When a satellite's solar panel swings open, this part must catch by itself and hold the hinge open, against a pull of up to 500 N if somebody knocks the panel in the hall. It sits on the flat backs of two hinge leaves that butt at a joint line; each leaf is 46 mm wide and reaches 15 mm from that line, with the panel's skin starting at 15.5 mm, and one leaf offers an M3 thread 11 mm back on the centre. Both leaves carry a tooth 12 mm wide and 1.2 mm high, ramped at 30 degrees on the side toward the joint line and ending in a square face 5 mm from it, followed by a step 0.2 mm high as far as 7 mm. Six are needed a year, and they must work dry in vacuum.

The catch has to rise 1.2 mm over the tooth, yet has hardly any length to bend in. A plain tongue from the screw head to the tooth is about 13.5 mm long; in 0.5 mm steel it would reach 1.5 × 190,000 × 0.5 × 1.2 / 13.5² = 940 MPa, about the yield of hard strip. So I make a frame 44 mm wide that also bends along its width.

It is laser cut flat from hard 0.5 mm spring steel 301, tumbled to smooth the edges. The window runs from 7.3 mm behind the joint line, clear of its own leaf's tooth and step, to 5.3 mm beyond, 0.3 mm past the square face that it hooks. The front bar rests on the 0.2 mm step, which keeps it sprung.

That bar is 5.7 mm deep and spans 32 mm. At 500 N its ends see about 700 MPa. At 1 kN they would yield, though the bar as a whole still holds.

CAD program (build123d, mm):

```python
"""Short latch. For hinges with short leaves: a frame, which bends along its width since the leaf is short."""

from build123d import *

CLEAR = {3: 3.4, 4: 4.5, 5: 5.5, 6: 6.6, 8: 9, 12: 12.5, 20: 20.5}
SHORT_REACH = 15
TOOTH_X = 5
LATCH_STEP = 2
LATCH_PLAY = 0.3
SHORT_LATCH_T, SHORT_LATCH_W, SHORT_LATCH_SCREW, LATCH_BAR = 0.5, 44, 11, 6  # elastic at 500 N; at 1 kN the bar's ends yield


def holes(points, d):
    """Round holes in the open sketch."""
    if points:
        with Locations(*points):
            Circle(d / 2, mode=Mode.SUBTRACT)


with BuildPart() as latch:
    with BuildSketch():
        with Locations((-SHORT_REACH, 0)):
            RectangleRounded(SHORT_REACH + TOOTH_X + LATCH_BAR, SHORT_LATCH_W, 4, align=(Align.MIN, Align.CENTER))
        with Locations((-LATCH_STEP / 2, 0)):
            RectangleRounded(2 * (TOOTH_X + LATCH_PLAY) + LATCH_STEP, SHORT_LATCH_W - 2 * LATCH_BAR, 2, mode=Mode.SUBTRACT)
        holes([(-SHORT_LATCH_SCREW, 0)], CLEAR[3])
    extrude(amount=SHORT_LATCH_T)

result = latch.part
```
